Two swinging blades on a slope mower are carried round by this part at 2,650 rpm, with up to 28 N m from the engine. At its centre it is joined to a steel hub with a 40 mm spigot under a 50 mm body, and a 56 mm washer clamps it from below; the blades hang under it on screws with 14 mm shanks, 220 mm either side of the axis, held by nuts on 28 mm washers above. Each blade with its screw and nut pulls outward with about 9 kN, stones strike the blades, and wet grass covers everything; 300 are needed a year.

The load is almost all outward pull, which suits a flat bar. I laser-cut it from 8 mm S235, ream the two screw holes to 14 mm, weld it to its hub and powder coat it with the fits masked.

The outline tapers from 120 mm wide at the centre to 60 mm at the screws. The middle gives the 56 mm washer a full seat and leaves room for a weld round the 50 mm hub. The ends are just over twice as wide as the nuts' washers.

The narrowest section is at a screw hole: (60 − 14) × 8 = 368 mm². At 9 kN that is 24 MPa. But the blade's 6 kN acts about 15 mm below the bar's middle, which bends this section with 6,000 × 15 / 491 = 183 MPa more. Together that is close to the 235 MPa at which S235 yields, so the bar must be tested at speed and with stones before it is released.

The centre hole is 40.2 mm, so the spigot centres the plate before welding. Both halves are the same, so the bar is balanced as cut.

The model, in FreeCAD:

```python
"""Blade carrier."""

from math import acos, atan2, cos, degrees, dist, radians, sin
import FreeCAD as App
import Part
from FreeCAD import Vector

SIDES = (-1, 1)
CARRIER_T = 8
CARRIER_SPIGOT = 40
BLADE_R = 220
BLADE_PIN = 14


def toward(point, angle, length):
    return Vector(point[0] + length * cos(radians(angle)), point[1] + length * sin(radians(angle)), 0)


def heading(a, b):
    return degrees(atan2(b[1] - a[1], b[0] - a[0]))


def wraps(wheels):
    """For a band that runs anticlockwise round wheels: the angles at which it meets and leaves each one."""
    leaves = [heading(a, b) - degrees(acos((r - s) / dist(a, b))) for (a, r), (b, s) in zip(wheels, wheels[1:] + wheels[:1])]
    return [(leaves[k - 1], leaves[k - 1] + (leaves[k] - leaves[k - 1]) % 360) for k in range(len(wheels))]


def band(wheels):
    """The face inside that band."""
    arcs = [[toward(centre, angle, r) for angle in (a, (a + b) / 2, b)] for (centre, r), (a, b) in zip(wheels, wraps(wheels))]
    edges = []
    for arc, after in zip(arcs, arcs[1:] + arcs[:1]):
        edges.append(Part.Arc(*arc).toShape())
        edges.append(Part.LineSegment(arc[2], after[0]).toShape())
    return Part.Face(Part.Wire(edges))


hub = ((0, 0), 60)
outline = band([((BLADE_R, 0), 30), hub, ((-BLADE_R, 0), 30), hub])
carrier = outline.extrude(Vector(0, 0, CARRIER_T))
carrier = carrier.cut(Part.makeCylinder(CARRIER_SPIGOT / 2 + 0.1, CARRIER_T))
for s in SIDES:
    carrier = carrier.cut(Part.makeCylinder(BLADE_PIN / 2, CARRIER_T, Vector(s * BLADE_R, 0, 0)))

result = carrier
Part.show(result)
```
